- Task: hold a matched pair of angular contact bearings in a thin frame bridge and clamp their outer rings.
- Datum: screw axis, top of the upper outer ring; z up, in mm.
- Bearings: 13 outside, outer ring bore 10.8, from z=−8 to 0. They stand on the frame's floor at z=−8.
- Frame, open from above: thread M18×0.75 from z=−0.7 to −4.45, then a 15 H7 bore from z=−5.6 to −7.5.
- A lock nut, 9.5 across, turns with the screw from z=0 to 2.8.
- A turning coupling, 16.5 across, starts at z=3.4.
- Thrust: 300 N upwards, about 690 N when the stage hits its lower stop. The clamping must exceed both.
- The pair is fitted on the bench and goes in with this part. 200 a year.

There is no room for a cover with its own screws, so the retainer is itself the screw: a sleeve round both bearings.

It is turned from aluminium 6061 and anodised, with pilot, thread, seat and shoulder cut in one chucking so that they share an axis. The seat is 12.99 mm, a light push fit that keeps the pair in place on the way in. Above it an 11 mm bore leaves a shoulder on the outer ring and clears the lock nut by 0.75 mm all round.

The nose is 14.98 mm across and centres the sleeve in the 15 mm bore. It ends 0.7 mm above the floor, so the sleeve presses on the rings and nowhere else. The thread is 2.5 mm long. At 3 N m it clamps with about 3 / (0.2 × 0.018) = 830 N, above the 690 N of a stop. The top ends at z=2.8, 0.6 mm under the coupling, with a slot 2.5 mm wide for a key.

The part in OpenSCAD (millimetres):

```openscad
// Bearing retainer.

$fn = 96;

LEAD_IN = 0.3;
BEARING_D = 13;
BEARING_W = 4;
LOCK_NUT_H = 2.8;
RETAINER_D = 16.5;
RETAINER_TOP = LOCK_NUT_H;
RETAINER_L = 2 * BEARING_W - 0.7;  // the nose ends short of the reamed depth
RETAINER_BORE = 11;
RETAINER_SEAT = BEARING_D - 0.01;  // a light push fit
RETAINER_PILOT = 15;
RETAINER_PLAY = 0.02;  // in a bore of H7
RETAINER_THREAD_D = 18;
RETAINER_PITCH = 0.75;
RETAINER_THREAD = [-3.3, -0.8];  // it ends short of the tap's run-out
RETAINER_SLOT_W = 2.5;
RETAINER_SLOT_DEPTH = 1.2;  // for a key; 3 N m clamp the rings with about 0.8 kN

low = RETAINER_THREAD[0];
high = RETAINER_THREAD[1];
nose = (RETAINER_PILOT - RETAINER_PLAY) / 2;
r = RETAINER_THREAD_D / 2;
start = 0.7 * RETAINER_PITCH;

module retainer() {
    difference() {
        rotate_extrude()
            polygon([
                // nose, thread and head
                [nose - LEAD_IN, -RETAINER_L],
                [nose, LEAD_IN - RETAINER_L],
                [nose, low],
                [r - start, low],
                [r, low + start],
                [r, high],
                [RETAINER_D / 2, high],
                [RETAINER_D / 2, RETAINER_TOP],
                // bore and bearing seat
                [RETAINER_BORE / 2, RETAINER_TOP],
                [RETAINER_BORE / 2, 0],
                [RETAINER_SEAT / 2, 0],
                [RETAINER_SEAT / 2, LEAD_IN - RETAINER_L],
                [RETAINER_SEAT / 2 + LEAD_IN, -RETAINER_L]
            ]);
        // key slot
        translate([0, 0, RETAINER_TOP])
            cube([RETAINER_THREAD_D, RETAINER_SLOT_W, 2 * RETAINER_SLOT_DEPTH], center = true);
    }
}

retainer();
```
